This rail guides two ball-bearing blocks along a machine bed. We need 50,000 a year. Measure from the centreline and the foot.

- Bed: 260 mm seat, thirteen M3 cap screws (heads 5.5 x 3 mm) at 20 mm pitch, the first 10 mm from the end.
- Standard section: 9 mm wide, 6.5 mm high. The blocks pass 0.2 mm above the top, so nothing may stand proud.
- Balls: 1.6 mm, in one row each side, centres 4.8 mm out and 4.2 mm up. They bear at 45 degrees above and below centre, with up to 165 N each.
- Each block carries a 0.4 mm wire beside each row, centred 3.65 mm out and 4.2 mm up. It must not touch the rail.
- Rubber lips wipe the top, sides and grooves.

Blocks are fitted by hand, up to 0.5 mm out of line. The air is damp.

Ball contacts of 165 N in damp air call for a hard stainless steel, so the rail is 440C, hardened and ground. It starts as a drawn profile with one section all along, sawn to length.

Each groove is two 0.85 mm arcs, 53% of the ball's diameter, with centres offset by 0.035 mm so that the ball bears at 45 degrees. At its bottom, a round-ended slot 0.7 mm wide reaches to 3.35 mm from the centreline. It clears the wire by 0.15 mm above and below and by 0.10 mm at the floor.

Counterbores of 6 x 3.5 mm sink the screw heads 0.5 mm and leave 3 mm of steel under them. Only 0.35 mm remains between counterbore and slot, the thinnest point of the rail.

The ends have 0.4 mm chamfers, and the grooves flare to 3 mm. That gives a 1.6 mm ball 0.7 mm of room to come in off line.

CAD program (FreeCAD, mm):

```python
"""Rail."""

import math
import FreeCAD as App
import Part
from FreeCAD import Vector

RAIL_L, RAIL_W, RAIL_H, RAIL_EDGE = 260, 9, 6.5, 0.3
HOLES, HOLE_PITCH, CBORE_D, CBORE_EDGE = 13, 20, 6, 0.25
HOLE_D, CBORE_DEPTH = 3.5, 3.5  # for M3 cap screws
SLOT_W, SLOT_FLOOR = 0.7, 3.35  # round-bottomed relief for the retaining wire
LEAD_IN, FLARE_D = 0.4, 3  # chamfered ends and flared grooves let a block on
BALL_Z = 4.2
BALL_D, BALL_Y, ARCH_R = 1.6, 4.8, 0.85  # Gothic arches, four contacts at 45 degrees
ARCH_OFFSET = (ARCH_R - BALL_D / 2) / math.sqrt(2)


def pair(y, z):
    return [(y, z), (-y, z)]


def arches(side, stock=0):
    """Two Gothic-arch grooves: side 1 is the rail's pair, -1 the facing pair in a block."""
    r = ARCH_R - stock
    half_w = math.sqrt(r**2 - ARCH_OFFSET**2)
    half_h = r - ARCH_OFFSET
    grooves = []
    for y, z in pair(BALL_Y + side * ARCH_OFFSET, BALL_Z):
        left, right = Vector(0, y - half_w, z), Vector(0, y + half_w, z)
        lower = Part.Arc(left, Vector(0, y, z - half_h), right).toShape()
        upper = Part.Arc(right, Vector(0, y, z + half_h), left).toShape()
        grooves.append(Part.Face(Part.Wire([lower, upper])))
    return grooves


def lead_in(d, top, down):
    """A 90 degree countersink, down from its top."""
    return Part.makeCone(d / 2, 0, d / 2, top, down)


def wire_slots(gap):
    """The slots at the bottom of both rail grooves, less a gap all round."""
    r = SLOT_W / 2 - gap
    end = BALL_Y - SLOT_FLOOR - gap
    flat = end - r
    slots = []
    for y, z in pair(BALL_Y, BALL_Z):
        a, b = Vector(0, y - flat, z - r), Vector(0, y + flat, z - r)
        c, d = Vector(0, y + flat, z + r), Vector(0, y - flat, z + r)
        slots.append(Part.Face(Part.Wire([
            Part.LineSegment(a, b).toShape(),
            Part.Arc(b, Vector(0, y + end, z), c).toShape(),
            Part.LineSegment(c, d).toShape(),
            Part.Arc(d, Vector(0, y - end, z), a).toShape(),
        ])))
    return slots


def rail_section(stock=0):
    """The rail's profile, with stock on the faces that are ground."""
    y = RAIL_W / 2 + stock
    bottom, top = -stock, RAIL_H + stock
    edge = RAIL_EDGE + 2 * stock
    points = [
        Vector(0, -y + edge, bottom),
        Vector(0, y - edge, bottom),
        Vector(0, y, bottom + edge),
        Vector(0, y, top - edge),
        Vector(0, y - edge, top),
        Vector(0, -y + edge, top),
        Vector(0, -y, top - edge),
        Vector(0, -y, bottom + edge),
    ]
    profile = Part.Face(Part.makePolygon(points + points[:1]))
    return profile.cut(arches(1, stock)).cut(wire_slots(stock / 2))


rail = Part.makeBox(RAIL_L, RAIL_W, RAIL_H, Vector(-RAIL_L / 2, -RAIL_W / 2, 0))
end_edges = [e for e in rail.Edges if abs(e.CenterOfMass.x) > RAIL_L / 2 - 0.01]
rail = rail.makeChamfer(LEAD_IN, end_edges)

section = rail_section()
section.translate(Vector(-RAIL_L, 0, 0))
rail = rail.common(section.extrude(Vector(2 * RAIL_L, 0, 0)))

cuts = []
for i in range(HOLES):
    x = (i - (HOLES - 1) / 2) * HOLE_PITCH
    cuts.append(Part.makeCylinder(HOLE_D / 2, RAIL_H, Vector(x, 0, 0)))
    cuts.append(Part.makeCylinder(CBORE_D / 2, CBORE_DEPTH, Vector(x, 0, RAIL_H - CBORE_DEPTH)))
    cuts.append(lead_in(CBORE_D + 2 * CBORE_EDGE, Vector(x, 0, RAIL_H), Vector(0, 0, -1)))
for end in (1, -1):
    for y, z in pair(BALL_Y, BALL_Z):
        cuts.append(lead_in(FLARE_D, Vector(end * RAIL_L / 2, y, z), Vector(-end, 0, 0)))
rail = rail.cut(cuts)

result = rail
Part.show(result)
```
